Clamped between two aluminium housings of a servo motor, this shield holds the rear bearing, brake and encoder and carries the motor's earth; z = 0 is the front housing's end face, z points rearward, and angles are about the shaft. Both housings have 134 bores to be sealed, the rear one after a recess 144.4 across and 3 deep, and a 3 mm pin at radius 70.5, 270°, sets the angle; a bearing sleeve 58.09 across seats to z = 15 with a wave spring behind the bearing, and a 110 mm brake bears on z = 0 with three M6 screws on a 96 circle from 30°. On the rear face at z = 10.2 sit two M3 tether screws at radius 47.5, 0° and 180°, an M4 earth screw at radius 50, 118°, and latching sockets at radius 58.4: 6 × 20 at 42°, 6 × 15 at 10° and −30°; loads are 200 N radial, 140 N axial and 13.6 Nm, 1,500 a year.

It has to conduct, stay light and reach from the bearing out to the housings, so it is cast in A356 and left bare all over. Sand casting gives the web and hub; turning gives the seats.

The flange is 144 across and 3.2 thick, 0.2 more than its recess. The housings therefore grip it, and friction on the bare faces carries the brake torque and the earth. The pin needs only a 3.2 mm notch. A 7 mm spigot on each side carries an O-ring.

The hub is 72 across, which leaves 7 mm round the sleeve. Its seat ends at z = 15 in a floor 3.5 thick with a 34 bore, which backs the wave spring and lets the shaft through.

The web ends at 10.2, the thickness the socket latches need. Their three windows are 0.2 larger than the sockets. The brake's screws pass through from behind, where a key reaches them.

The model, in FreeCAD:

```python
"""Rear shield. A web with a spigot to each side of its flange."""

import FreeCAD as App
import Part
from FreeCAD import Vector
from math import cos, radians, sin

PITCH = {2.5: 0.45, 3: 0.5, 4: 0.7, 5: 0.8, 6: 1.0, 8: 1.25}
TAP_DRILL = {2.5: 2.05, 3: 2.5, 4: 3.3, 5: 4.2, 6: 5.0, 8: 6.8}
CLEARANCE = {3: 3.4, 4: 4.5, 5: 5.5, 6: 6.6, 8: 9.0}
TAP_RUNOUT = 3  # pitches of plain hole under a blind thread
LEAD_IN = 0.5
SHIELD_NIP = 0.2  # the housings stand this far apart, so that the rear screws clamp the rear shield between them
REGISTER_D, SPIGOT_BORE, SPIGOT_L, SPIGOT_PLAY = 134, 126, 7, 0.08
ORING_DEPTH = 1.5
ORING_GROOVE = 2.65
SHIELD_FLANGE_D = 144
SHIELD_RECESS = 3
SHIELD_FLANGE_T = SHIELD_RECESS + SHIELD_NIP  # clamped on bare faces, which take the brake's torque and carry the earth
SHIELD_WEB = SHIELD_FLANGE_T + SPIGOT_L
PIN_R = 70.5
PIN_ANGLE = 270
PIN_NOTCH = 3.2
SHIELD_HUB_D, SHIELD_HUB_L, SHIELD_BORE = 72, 18.5, 34
SLEEVE_D = 58
SLEEVE_L = 18
SLEEVE_OUT = 3
EARTH_R = 50
EARTH_ANGLE = 118
EARTH_SCREW = 4
LEAD_SOCKETS = {"Phase": (42, 3, 0), "Brake": (10, 2, 2), "Switch": (-30, 2, -2)}  # angle, poles, place of the key
LEAD_R = 58.4
LEAD_PITCH = 5
LEAD_SOCKET_T = 6
LEAD_SOCKET_R = 1.5
WINDOW_PLAY = 0.2
BRAKE_CIRCLE = 96
BRAKE_SCREW = 6
TETHER_SCREW = 3
TETHER_THREAD = 7
TETHER_FOOT = 47.5
ORIGIN, AXIS_Z = Vector(0, 0, 0), Vector(0, 0, 1)


def polar(radius, angle):
    return radius * cos(radians(angle)), radius * sin(radians(angle))


def bolt_circle(diameter, count, first):
    return [polar(diameter / 2, first + 360 * k / count) for k in range(count)]


BRAKE_HOLES = bolt_circle(BRAKE_CIRCLE, 3, 30)
TETHER_HOLES = bolt_circle(2 * TETHER_FOOT, 2, 0)
EARTH_AT = polar(EARTH_R, EARTH_ANGLE)


def half_section(points):
    """The outline of a round piece from corners (radius, z)."""
    corners = [Vector(radius, 0, z) for radius, z in points]
    return Part.Face(Part.makePolygon([*corners, corners[0]]))


def sunk(place, diameter, depth):
    """A hole from a place, down its z."""
    return Part.makeCylinder(diameter / 2, depth, place - Vector(0, 0, depth))


def tapped(place, size, depth):
    """A blind tapped hole from a place."""
    return [sunk(place, size, depth), sunk(place, TAP_DRILL[size], depth + TAP_RUNOUT * PITCH[size])]


def from_above(points, z):
    return [Vector(x, y, z) for x, y in points]


def spigot(root, way, register=REGISTER_D):
    """Outline of a spigot with its O-ring groove, from the joint face at z = root to its tip."""
    r, groove = (register - SPIGOT_PLAY) / 2, register / 2 - ORING_DEPTH
    near, far = (SPIGOT_L - ORING_GROOVE) / 2, (SPIGOT_L + ORING_GROOVE) / 2
    steps = [(r, 0), (r, near), (groove, near), (groove, far), (r, far), (r, SPIGOT_L - LEAD_IN), (r - LEAD_IN, SPIGOT_L)]
    return [(radius, root + way * z) for radius, z in steps]


def rear_shield_inside():
    """From the front spigot inward: the brake's face, the sleeve's seat, and the floor for the wave spring."""
    ring, seat, bore, floor = SPIGOT_BORE / 2, SLEEVE_D / 2, SHIELD_BORE / 2, SLEEVE_L - SLEEVE_OUT
    return [(ring, -SPIGOT_L), (ring, 0), (seat + LEAD_IN, 0), (seat, LEAD_IN), (seat, floor), (bore, floor), (bore, SHIELD_HUB_L)]


def rear_shield_hub():
    hub = SHIELD_HUB_D / 2
    return [(hub - LEAD_IN, SHIELD_HUB_L), (hub, SHIELD_HUB_L - LEAD_IN), (hub, SHIELD_WEB)]


def lead_socket_width(poles):
    return (poles + 1) * LEAD_PITCH


def lead_window(angle, poles):
    """A rounded window through the web for a lead socket."""
    thickness, width = LEAD_SOCKET_T + WINDOW_PLAY, lead_socket_width(poles) + WINDOW_PLAY
    window = Part.makeBox(thickness, width, SHIELD_WEB, Vector(LEAD_R - thickness / 2, -width / 2, 0))
    upright = [e for e in window.Edges if e.BoundBox.ZLength > SHIELD_WEB / 2]
    window = window.makeFillet(LEAD_SOCKET_R + WINDOW_PLAY / 2, upright)
    return window.rotated(ORIGIN, AXIS_Z, angle)


def pin_notch():
    """A notch with a round end at the pin, open at the flange's edge."""
    half, end = PIN_NOTCH / 2, 2 * flange - PIN_R
    arc = Part.Arc(Vector(PIN_R, -half, 0), Vector(PIN_R - half, 0, 0), Vector(PIN_R, half, 0))
    sides = Part.makePolygon([Vector(PIN_R, half, 0), Vector(end, half, 0), Vector(end, -half, 0), Vector(PIN_R, -half, 0)])
    outline = Part.Wire([arc.toShape(), *sides.Edges])
    return Part.Face(outline).extrude(Vector(0, 0, SHIELD_FLANGE_T)).rotated(ORIGIN, AXIS_Z, PIN_ANGLE)


flange = SHIELD_FLANGE_D / 2
rim = [*spigot(SHIELD_FLANGE_T, 1)[::-1], (flange, SHIELD_FLANGE_T), (flange, 0), *spigot(0, -1)]
shield = half_section([*rear_shield_inside(), *rear_shield_hub(), *rim]).revolve(ORIGIN, AXIS_Z, 360)

cuts = [sunk(place, CLEARANCE[BRAKE_SCREW], SHIELD_WEB) for place in from_above(BRAKE_HOLES, SHIELD_WEB)]
for place in from_above(TETHER_HOLES, SHIELD_WEB):
    cuts += tapped(place, TETHER_SCREW, TETHER_THREAD)
for place in from_above([EARTH_AT], SHIELD_WEB):
    cuts.append(sunk(place, EARTH_SCREW, SHIELD_WEB))
for angle, poles, _ in LEAD_SOCKETS.values():
    cuts.append(lead_window(angle, poles))
cuts.append(pin_notch())
for tool in cuts:
    shield = shield.cut(tool)

result = shield
Part.show(result)
```
